Front piece of the canopy over a drone's battery. x is measured forward from its joint with the canopy's two sides, z up from the deck.

- Outline at the joint, y and z: crown (0, 163), then (±108, 146), (±149, 65) and (±143, 43), down to the deck.
- The deck's front corners are cut: its edge runs from x = 24, y = ±60 back to x = 0, y = ±109.
- Three M4 screw heads, 7.6 mm round and 2.2 mm high, stand on the deck at x = 18, y = 0 and ±25.
- Tapping screws of 2.9 × 9.5 mm come from behind, through 2.5 mm lugs, at (±133, 56) and (±110, 124).
- The lid's front edge lies 3 mm behind the joint. A finger must get under it at the centre.
- A small magnet holder is bonded inside, under the crown.
- The front arm's root begins at x = 25 and stands about 2 mm above the deck; its latch begins at x = 70, 20 mm high.
- Blade tips pass at x = 134; keep 25 mm away.
- Cooling air for the battery enters here.
- 100 a year. Expect sun, spray and knocks from twigs.

The blades limit the length, and the arm's latch needs the space below. The piece therefore reaches 94 mm forward near its top and slopes back underneath, which leaves 40 mm to the blade tips and lets a hand reach the latch. At the deck, a plain front wall would clear the three screw heads behind it by only 0.2 mm, which moulding tolerance and screw play can use up. Its lower edge therefore has a notch from y = -32 to 32, up to 4 mm above the deck, which clears the heads by 1.8 mm above and 3.2 mm at the sides.

It is open toward the joint, so it draws off a simple core in one direction. The skin is 2 mm of PC-ABS, tough enough for twigs. The grade must be UV-stabilised, as plain PC-ABS turns brittle in the sun. Four bosses, 5.8 mm round at the joint, run forward into the skin and widen by 0.6° for release. Their 2.4 mm holes take the tapping screws, so no screw shows from outside.

Air enters through 42 hexagonal holes in the front, 7.2 mm across corners. Together they open about 14 cm², while each stays too small for leaves and thicker twigs. Without a floor outside the deck's cut corners, about 7 cm² on each side would be open below, more than 10 mm wide, and leaves and twigs could get in there. A 2 mm floor therefore closes each corner and laps the deck's edge by 5 mm. Like the whole lower edge, it rises forward by 1° for release, to 0.4 mm above the deck at the front.

A notch in the crown's rear edge, 30 mm wide and 14 mm deep, lets a finger under the lid. A low raised panel lies below the grille.

CAD program (build123d, mm):

```python
"""Canopy nose. Forward is -x here, with the joint at x = -290; z is measured from the ground, with the deck at z = 623.56."""

import functools
import math
from build123d import *

BOTH = (1, -1)
PLATE = 2.28  # stock sheet
BELLY = 563  # underside of the bottom plate
BAY = 56  # between the plates
FLOOR = BELLY + PLATE
CEILING = FLOOR + BAY
DECK = CEILING + PLATE


def tan(angle):
    return math.tan(math.radians(angle))


def both_sides(half):
    """A closed outline from its half, given from one end of the centre line to the other."""
    return [*half, *((-u, v) for u, v in half[::-1] if u)]


def prism(plane, outline, start, end, radius=0):
    """An outline on a plane, drawn out from start to end along the plane's normal. A third number rounds that corner."""
    with BuildPart() as part:
        with BuildSketch(plane.offset(start)) as sketch:
            Polygon(*(p[:2] for p in outline), align=None)
            for p in outline:
                if r := (p[2] if len(p) > 2 else radius):
                    fillet(sketch.vertices().sort_by_distance((*p[:2], 0))[0], r)
        extrude(amount=end - start, dir=plane.z_dir)
    return part.part


def faceted(facets, inset=0.0, radius=0.0):
    """The convex body under facets (point, outward normal), each mirrored in y and moved in by inset, its edges rounded."""
    with BuildPart() as part:
        with Locations((0, 0, 600)):
            Box(1400, 1000, 1400)
        for point, normal in facets:
            for side in BOTH if abs(normal[1]) > 1e-6 else (1,):
                plane = Plane((point[0], side * point[1], point[2]), z_dir=(normal[0], side * normal[1], normal[2]))
                split(bisect_by=plane.offset(-inset - radius), keep=Keep.BOTTOM)
        if radius:
            offset(amount=radius, kind=Kind.ARC)
    return part.part


def side_view(outline):
    """Facets across y from a side view (x, z), clockwise with the nose on the left."""
    return [((a[0], 0, a[1]), (a[1] - b[1], 0, b[0] - a[0])) for a, b in zip(outline, outline[1:] + outline[:1])]


def through(a, b, c, outward):
    """The facet through three corners."""
    normal = (Vector(b) - Vector(a)).cross(Vector(c) - Vector(a)).normalized()
    return a, tuple(normal if normal.dot(Vector(outward)) > 0 else -normal)


SKIN = 2
CANOPY_BACK, NOSE_JOINT = -45, -290  # the nose is a piece of its own
CANOPY_ROWS = [(CANOPY_BACK, 803, (82, 797), (152, 694), (143, 667)),
               (-127, 802, (87, 794), (152, 693), (143, 667)),
               (-208, 797, (96, 785), (151, 691), (143, 667)),
               (NOSE_JOINT, 787, (108, 770), (149, 689), (143, 667))]
NOSE_FRONT, NOSE_TIP, NOSE_CORNER, NOSE_CHEEK = -384, (-388, 0, 765), (-362, 82, 755), (-302, 100, 667)
SHELF_EDGE = 647
NOSE_SCREWS = [(133, 680), (110, 748)]
FINGER_X, FINGER_HALF, FINGER_FLOOR = -304, 15, 765  # room for a finger under the lid's front edge
NOSE_PANEL, PANEL_PROUD = [(32, 692), (20, 716)], 0.6  # the boss under the grille
HEAD_NOTCH = [(-32, DECK - 1), (32, DECK - 1), (32, DECK + 4, 2), (-32, DECK + 4, 2)]  # clears three screw heads on the deck: y, z, radius
CORNER_FLOOR, FOOT_DRAFT = [(-26, 44.5), (4, 106), (4, 150), (-26, 150)], 1  # from the joint: closes the deck's cut corner and laps its edge by 5 mm


@functools.cache
def nose_body(inset=0):
    x, crown, top, wide, waist = CANOPY_ROWS[-1]
    crown, top, wide, waist = (x, 0, crown), (x, *top), (x, *wide), (x, *waist)
    back = ((x + 2 * inset, 0, 0), (1, 0, 0))
    head = [through(crown, top, NOSE_TIP, (0, 0, 1)), through(top, NOSE_CORNER, NOSE_TIP, (0, 0, 1)), through(top, wide, NOSE_CORNER, (0, 1, 0)),
            through(wide, waist, NOSE_CORNER, (-1, 1, 0)), through(waist, NOSE_CHEEK, NOSE_CORNER, (-1, 0, 0)),
            through(NOSE_CHEEK, NOSE_CORNER, NOSE_TIP, (-1, 0, 0)), ((0, 0, 640), (0, 0, -1)), ((NOSE_FRONT, 0, 0), (-1, 0, 0)), back]
    skirt = [*side_view([(-314, DECK - 30), (-314, SHELF_EDGE), (-296, 680), (-200, 680), (-200, DECK - 30)]), back,
             ((x, waist[1], 0), (-0.05, 1, 0)), ((x - 6, waist[1], 0), (-1, 0.3, 0))]
    with BuildPart() as body:
        add(faceted(head, inset))
        add(faceted(skirt, inset))
    return body.part


LUG_DRAFT = 2


def nose_form():
    with BuildPart() as form:
        add(prism(Plane.YZ, both_sides(NOSE_PANEL), NOSE_FRONT, NOSE_JOINT - 10))
        add(nose_body(-PANEL_PROUD), mode=Mode.INTERSECT)
        add(nose_body())
    return form.part


def finger_room(back):
    half = FINGER_HALF + (back - FINGER_X) * tan(LUG_DRAFT)
    return prism(Plane.XY, [(FINGER_X, -FINGER_HALF, 8), (back, -half), (back, half), (FINGER_X, FINGER_HALF, 8)], FINGER_FLOOR, 800)


back, lugs = NOSE_JOINT, [(side * y, z) for y, z in NOSE_SCREWS for side in BOTH]
grille = [(y * 11 + row % 2 * 5.5, 748 - row * 7) for row in range(4) for y in range(-5, 5 + 1 - row % 2)]
foot = Plane((back, 0, DECK), x_dir=(1, 0, -tan(FOOT_DRAFT)), z_dir=(tan(FOOT_DRAFT), 0, 1))  # the underside rises forward, to leave the mould
with BuildPart() as nose:
    add(nose_form())
    add(nose_body(SKIN), mode=Mode.SUBTRACT)
    add(finger_room(back), mode=Mode.SUBTRACT)
    add(prism(Plane.YZ, HEAD_NOTCH, NOSE_FRONT, back - 10), mode=Mode.SUBTRACT)
    with BuildPart():
        with BuildSketch(Plane.YZ.offset(back)):
            with Locations(*lugs):
                Circle(2.9)
        extrude(amount=-70, taper=-0.6)
        for side in BOTH:
            add(prism(foot, [(x, side * y) for x, y in CORNER_FLOOR], -1, SKIN))
        add(nose_body(SKIN / 2), mode=Mode.INTERSECT)
    split(bisect_by=Plane.YZ.offset(back), keep=Keep.BOTTOM)
    split(bisect_by=foot)
    with BuildPart(mode=Mode.SUBTRACT):
        with BuildSketch(Plane.YZ.offset(back)):
            with Locations(*lugs):
                Circle(1.2)
        extrude(amount=-20, taper=0.6)
        add(nose_body(SKIN), mode=Mode.INTERSECT)
    with BuildSketch(Plane.YZ.offset(-400)):
        with Locations(*grille):
            RegularPolygon(3.6, 6, rotation=30)
    extrude(amount=80, mode=Mode.SUBTRACT)

result = nose.part
```
